Laboratory staff can lift the heating unit off a benchtop instrument. This guard then closes the way forward, over the deck's front edge, to mains parts. Millimetres: x from the centre plane, y rearward, z above the bench.

- Deck: top z 137.2, front edge y 180, M4 threads at (±100, 188), earthed.
- Chassis walls: inner faces x ±141.8, top z 163.
- Side panels: from y 160 rearward a rib on each, top z 162, shuts the channel between chassis wall and housing.
- Front housing round the guard: inner sides x ±160, roof z 239 in the middle and 236 at x ±139, corner radius 19. Its rear edge leans from y 207 at z 183 to y 169 at z 242.
- Display parts reach back to y 151.
- A 12 mm test finger, pushed with 10 N, must not get past.
- Any metal must be earthed through the deck.
- 3,000 a year; we have our own sheet-metal shop.

A guard that staff can touch has to be stiff and earthed. Galvanised steel, 1.2 mm thick and screwed metal to metal on the deck, is both. It is laser-cut and folded once.

- **Position:** the wall stands at y = 166, inside the housing's rear edge, which at the top is at y = 169. The deck begins only at y = 180, so the foot is 30 mm deep: it bridges 14 mm and laps the deck by 16 mm.
- **Outline:** 318 mm wide above the chassis walls and 272 mm between them, with shoulders 1.5 mm over their tops. The upper edge is at z = 234, with corners of 20 mm radius that follow the housing.
- **Gaps:** 1 to 5 mm to the housing, 2.5 mm to the side panels' ribs and 5.8 mm to the chassis walls, all too narrow for a 12 mm finger.
- **Strength:** 10 N at the top edge gives 10 × 97 / (272 × 1.2² / 6) = 15 MPa at the fold.

The part in CadQuery (millimetres):

```python
"""Bulkhead. Stands on the deck's front edge, and shuts the mains bay while the module is off.

Drawn with y up and z rearward; its origin lies at x 0, y 166, z 137.2 of the brief.
"""

import cadquery as cq

SHEET, LEAD = 1.2, 2  # sheet and bend radius; flat between a plate and its bends
CHASSIS_TOP = 163
DECK_Z = 136
DECK_TOP = DECK_Z + SHEET
BULKHEAD_Y, BULKHEAD, BULKHEAD_SCREWS = 166, (318, 97), [(-100, 188), (100, 188)]


def clearance(d):
    return {3: 3.4, 4: 4.5, 5: 5.5}[d]


def flat_to(out, t=SHEET):
    """Where a plate ends, whose flange stands at out."""
    return out - 2 * t - LEAD


(wide, high), half, shoulder = BULKHEAD, 136, CHASSIS_TOP + 1.5 - DECK_TOP
root = -flat_to(0)

plate = (
    cq.Workplane("XY")
    .polyline([
        (-half, root), (half, root), (half, shoulder), (wide / 2, shoulder),
        (wide / 2, high), (-wide / 2, high), (-wide / 2, shoulder), (-half, shoulder),
    ])
    .close()
    .extrude(SHEET)
    .edges("|Z and >Y")
    .fillet(20)
)

# The foot, bent rearward along the plate's lower edge
flange = (
    cq.Workplane("YZ")
    .moveTo(root, 0)
    .lineTo(2 * SHEET, 0)
    .tangentArcPoint((0, 2 * SHEET), relative=False)
    .lineTo(0, 30)
    .lineTo(SHEET, 30)
    .lineTo(SHEET, 2 * SHEET)
    .tangentArcPoint((2 * SHEET, SHEET), relative=False)
    .lineTo(root, SHEET)
    .close()
    .extrude(half, both=True)
)

screws = (
    cq.Workplane("XZ")
    .pushPoints([(x, y - BULKHEAD_Y) for x, y in BULKHEAD_SCREWS])
    .circle(clearance(4) / 2)
    .extrude(-SHEET)
)

result = plate.union(flange).cut(screws)
```
